Wherever two large pieces of a robot arm meet, a ring of screw heads must be hidden and kept from dust and splashes (IP54). Lengths are from the socket's mouth.
1. The seat is a Ø108 cylinder, from the mouth to a Ø110 step at 10.5 mm.
2. At the step the seat has a groove, 0.7 mm wide and 0.6 mm deep.
3. Eighteen M3 countersunk heads, Ø6.7, lie flush in the seat, centred 6 mm from the mouth.
4. At some joints the next piece turns 1 mm beyond the mouth, and must not be touched.
5. The outside should run on smoothly from Ø110, and nothing may stand beyond Ø112.
6. A fitter takes it off and puts it back by hand, without tools.
7. 2,500 a year.

It has to pass over the Ø110 outside and then close on Ø108, again and again, so it is an endless ring of silicone. Compression moulding suits such a plain section at 2,500 a year.

The band is 1 mm thick, which brings it flush with the Ø110 step. It starts 0.1 mm inside the mouth, clear of the turning neighbour, and ends against the step. The screw heads reach from 2.6 to 9.4 mm, so all of them lie under it.

A bead 0.7 mm wide and 0.6 mm deep drops into the groove and keeps the band from creeping toward the gap. It sits beyond the screw heads, where the seat is unbroken all round.

These are the sizes as fitted. The mould is cut a little smaller, so that the band grips by its stretch.

The part in build123d (millimetres):

```python
"""Large sealing band. Its bead snaps into a groove at the end of the seat."""

from build123d import *

BEAD_W, BEAD_DEEP = 0.7, 0.6  # holds each sealing band


class LARGE:
    """Base, shoulder and elbow. In these sizes z runs from the housing's output face to the cap, x toward the branch; the band itself is drawn with z running inward from the socket's mouth."""

    name = "Large"
    belly_r, belly_z, barrel_arc = 61, 53, 390
    branch_d, branch_z, branch_x, blend = 110, 60, 74, 7
    split_z, cap_step, seam_z, top_z, wall = 96, 1.5, 124, 131, 2.4
    light_ring = (66, 78)
    strip_w, strip_t, strip_corner, strip_sunk = 34, 1.5, 8, 1.5
    band_w, band_t = 10.5, 1  # wide enough to cover the screw heads under it on every face
    # Everything below lies inside
    spigot_d, socket_deep, throat_d, pin_pcd = 100, 11.5, 86, 92
    face_screws, face_screw, face_screw_at = 18, (3, 10), 6
    bore_d, web_d, window = 104, 112, (40, 48, 97)  # window: width, from z, to z
    nut_d, nut_slot, seal = 102, (6, 2), (80, 95, 5)
    roller, roller_z, roller_land = (70, 100, 13), 9, (82, 88)
    hub_z, hub_bore, hub_collar = -1, 66, 3
    cup_z, cup_d, cup_boss, cup_pcd, cup_screws, cup_screw = 6, 62.5, 43, 32, 8, (6, 20)
    dowel_pcd, dowels, dowel = 36, 4, (4, 16)
    spline_d, spline_z, gear_top, spline_pilot, spline_pcd, spline_screw = 85, 30, 40, 68, 75, (4, 14)
    gear_ring_t, ring_dowel = 4.5, (4, 10)
    spline_screws, cam_hub, cam_z, cam_bore = 16, 36, 23, 28
    cam_key, cam_nut = (3, 8, 1.8), (1.5, 42, 7)  # key: side, length, depth of its seat; nut: pitch, diameter, height
    v_ring = (4, 6)  # height of its section, fitted width
    carrier_d, carrier_top, carrier_flange, carrier_pcd, carrier_screw = 87, 83, 3.5, 95, (4, 16)
    ball, ball_land, front_z, rear_z = (30, 42, 7), 33.8, 43, 77.5
    stator_d, rotor_d, rotor_bore, stack_z, stack, winding = 76, 47, 33, 53, 23, (68, 4)
    lead_slot, lead_angle = 10, 14
    plate_top, spring_t, spring_free = 87, 1, 2.5
    star_z, star_t, star_bore, star_root, star_d, circlip = 88.3, 2, 25, 38, 50, (23.9, 1.2)
    lining_d, washer_t, shaft_flats = 36, 1, 23.5
    disc_spring, disc_fitted = (36, 25.4, 0.55, 1.4), 0.75  # diameter, bore, thickness, free height; it is fitted on the level part of its curve
    solenoid, solenoid_x, plunger_d, ear_angle = (18, 12, 9), 31, 5, 13
    tube_d, tube_bore = 20, 16
    code_z, motor_code, output_code = 100.5, (42, 54), (25, 37)
    pillar_pcd, pillar_m, pillar_af = 81.5, 3, 5.5
    board_d, board_flat = 93, 41
    cover_hole, hook = 90, (1, 0.45)  # hook: thickness, barb
    rated, peak, clutch_newtons = 120, 200, 210
    board_amps, watts, brake_watts, outlet_amps = 12, 500, 3, 7
    # Kind, middle and turn of each plug; unturned, one that lies flat looks along +y. J1: bus toward the branch, J2: bus toward the tube, J3: motor, J4: brake, J5: fused outlet
    plugs = {"J1": ("Nano-Fit", (11.5, -22), 270), "J2": ("Nano-Fit", (-27.5, -18), 0), "J3": ("MR30", (22.5, 14), 270), "J4": ("PH", (-38, 14), 90), "J5": ("PHD", (-26, 8), 0)}
    motor_wire, motor_amps, bundle_d, arch_z = "AWG16", 11.8, 4.6, 124


def contours(outside, inside):
    """Corners (diameter, z, chamfer, radius of the arc that leads to it or rounds its chamfer), both lists from low z to high, as two runs of (r, z, radius)."""
    loop, runs = [*outside, *inside[::-1]], ([], [])
    spots = [Vector(c[0] / 2, c[1]) for c in loop]
    for k, corner in enumerate(loop):
        cut, arc = (*corner, 0, 0)[2:4]
        ends = [spots[k] + (spots[n % len(loop)] - spots[k]).normalized() * cut for n in (k - 1, k + 1)] if cut else [spots[k]]
        runs[k >= len(outside)].extend((p.X, p.Y, arc * (p is ends[-1])) for p in ends)
    return runs[0], runs[1][::-1]


def half_section(outside, inside=None):
    """The sketch that a round piece is revolved from; solid if no inside is given."""
    outer, inner = contours(outside, inside or [(0, outside[0][1]), (0, outside[-1][1])])
    loop = outer + inner[::-1]
    with BuildSketch(Plane.YZ) as sketch:
        with BuildLine():
            for a, b in zip(loop, loop[1:] + loop[:1]):
                RadiusArc(a[:2], b[:2], b[2]) if b[2] else Line(a[:2], b[:2])
        make_face()
    return sketch.sketch


def band_seat(j):
    return j.branch_d - 2 * j.band_t


def bead_groove(j):
    """Root diameter, and both flanks from the mouth."""
    return band_seat(j) - 2 * BEAD_DEEP, j.band_w - BEAD_W, j.band_w


L = LARGE
j = L

seat, (root, start, _) = band_seat(j), bead_groove(j)
with BuildPart() as band:
    revolve(half_section([(j.branch_d, 0.1), (j.branch_d, j.band_w)], [(seat, 0.1), (seat, start), (root, start), (root, j.band_w)]))

result = band.part
```
